A robot's cast pedestal is open underneath, and a loose turn of cable has to lie in it. Please close the opening and carry the cable, up to 5 kg.

Datum is the pedestal's sole, on its centre line. The opening is 270 mm across. Round it runs a ledge, 7 mm above the sole, in a recess of 298 mm. The ledge has eight M4 threads, 8 mm deep, on a 283 mm circle, the first 22.5° from the front. A foam seal lies on the ledge, held to 2 mm by steel spacers.

Nothing may touch the floor, screw heads included. Expect dust, splashed water and the odd puddle. The plate comes off for work on the cables. We need 150 a year.

There are 7 mm between ledge and floor, and the seal takes 2. A 2 mm plate leaves 3 mm, and the 2.2 mm button head of an M4 screw then clears the floor by 0.8 mm.

The plate must also carry 50 N over a 270 mm opening. Simply supported and loaded in the middle, 2 mm of steel sags about 0.3 mm. At 1 mm the same formula gives eight times as much, 2.4 mm, but it holds only up to about half the thickness. Beyond that the plate also stretches, and the sag is 1 to 1.5 mm, of the 4 mm that would then be free. So 1 mm would clear the floor too; 2 mm is chosen because it is eight times as stiff in bending, and presses the foam more evenly between screws 108 mm apart.

So it is a flat disc of S235, cut by laser, with no folds or ribs. Its 296 mm diameter leaves 1 mm all round in the recess. Eight 4.5 mm holes on the 283 mm circle take the screws and leave 4 mm of metal to the rim. Black powder coat protects it from standing water.

The model, in OpenSCAD:

```openscad
// Bottom plate. z = 0 is its upper face, 5 mm above the pedestal's sole, and z points down.

$fn = 96;

CLEAR_4 = 4.5;
BOTTOM_PLATE = 296;
BOTTOM_SCREWS = 283;
COVER_T = 2;

eps = 0.01;

module circle_of(diameter, count, start = 0) {
    for (k = [0 : count - 1])
        rotate([0, 0, start + 360 * k / count])
            translate([diameter / 2, 0, 0])
                children();
}

difference() {
    cylinder(d = BOTTOM_PLATE, h = COVER_T, $fn = 360);
    circle_of(BOTTOM_SCREWS, 8, 22.5)
        translate([0, 0, -eps])
            cylinder(d = CLEAR_4, h = COVER_T + 2 * eps);
}
```
